This leg joins the flange and the bottom plate of a lift's drive, 253.5 mm apart, and carries the lift's only guide rail. Datum is the lead screw's axis and the bottom plate's top. The rail is 12 mm wide, centred 40 right, with its back 11 in front of the axis. Its M3 screws are at 25 pitch, ten of them, the first 15 up. Its ball blocks are 27 wide and run 3 mm off the rail's seat. M4 screws enter both ends at 48 right, 4 in front and at 40 right, 13 behind. Two 4 mm dowels stand 5.5 out of the bottom plate at 39 right, 5 in front and at 49 right, 14 behind. The lifting column's surface is 24.2 from the axis. The blocks tip it forward with 12 N m; in a motor stall 27, and 22 sideways. The rail must stay parallel to the screw. Make 300 a year.

A rail is only as straight as its seat, so the leg is a solid 6061-T6 bar, 19.5 × 30.5 mm, with the seat and both ends milled in one set-up. The deep side faces the larger moment. Taken as pinned at its ends, with 12 N m at one end, the leg tilts by 12,000 × 253.5 / (3 × 69,000 × 46,100) = 0.0003, or 0.06 mm over 200. Stalled, its bending stress is 27,000 / 3,020 + 22,000 / 1,930 = 20 MPa.

An edge 1.5 mm high runs up the seat's outer side. The rail is pushed against it before its screws are tightened, and the ball blocks, 3 mm off the seat, pass over it.

The foot has two reamed holes, 4.02 mm for a sliding fit and 7 mm deep, so the dowels never bottom. They set the rail to the screw without adjustment. The rail's threads are 8 mm deep, the end threads 12.

The model, in CadQuery:

```python
"""Rail leg."""

import cadquery as cq

PITCH = {1.6: 0.35, 2: 0.4, 2.5: 0.45, 3: 0.5, 4: 0.7, 5: 0.8, 6: 1}
DOWEL_D = 4
DOWEL_HOLE_L = 7
DOWEL_SLIP = DOWEL_D + 0.02
BASE_Z = 236
BASE_T = 38
PAD_H = 2
FLANGE_Z = BASE_Z + BASE_T + PAD_H
LEG_X, LEG_Y, LEG_L = (34, 53.5), (-11, 19.5), 253.5
LEG_Z = FLANGE_Z - LEG_L
LEG_END_SCREWS = [(48, -4), (40, 13)]
LEG_DOWELS = [(39, -5), (49, 14)]  # set the rail to the lead screw
RAIL_EDGE_H = 1.5  # the leg's reference edge
RAIL_X = 40
RAIL_L = 275
RAIL_W = 12
RAIL_PITCH = 25
RAIL_HOLES = [RAIL_PITCH * (k + 0.5) for k in range(RAIL_L // RAIL_PITCH)]
RAIL_SCREWS = [z for z in RAIL_HOLES if z > LEG_Z]


def slab(x, y, z):
    """A box between limits."""
    return cq.Workplane("XY", origin=(x[0], y[0], z[0])).box(
        x[1] - x[0], y[1] - y[0], z[1] - z[0], centered=False
    )


def drilled(plane, points, diameter, depth):
    """Cutters for holes that run along the plane's normal."""
    return cq.Workplane(plane).pushPoints(points).circle(diameter / 2).extrude(depth)


def tapped(plane, points, thread, depth):
    """Blind threads, with the core hole three pitches deeper."""
    core = drilled(plane, points, thread - PITCH[thread], depth + 3 * PITCH[thread])
    return drilled(plane, points, thread, depth).union(core)


def reamed(plane, points, diameter, depth):
    """Blind, with the drilled hole going on under the reamer."""
    core = drilled(plane, points, round(diameter - 0.2, 1), depth + 0.5)
    return drilled(plane, points, diameter, depth).union(core)


# A leg with its end threads, from its inner front corner.
leg = slab((0, LEG_X[1] - LEG_X[0]), (0, LEG_Y[1] - LEG_Y[0]), (0, LEG_L))
ends = tapped("XY", [(x - LEG_X[0], y - LEG_Y[0]) for x, y in LEG_END_SCREWS], 4, 12)
leg = leg.cut(ends).cut(ends.mirror("XY", (0, 0, LEG_L / 2)))

leg = leg.union(
    slab((RAIL_X + RAIL_W / 2 - LEG_X[0], LEG_X[1] - LEG_X[0]), (-RAIL_EDGE_H, 0), (0, LEG_L))
)
# The ZX plane looks into the front face, with z as its first coordinate.
leg = leg.cut(tapped("ZX", [(z - LEG_Z, RAIL_X - LEG_X[0]) for z in RAIL_SCREWS], 3, 8))
leg = leg.cut(
    reamed("XY", [(x - LEG_X[0], y - LEG_Y[0]) for x, y in LEG_DOWELS], DOWEL_SLIP, DOWEL_HOLE_L)
)

result = leg
```
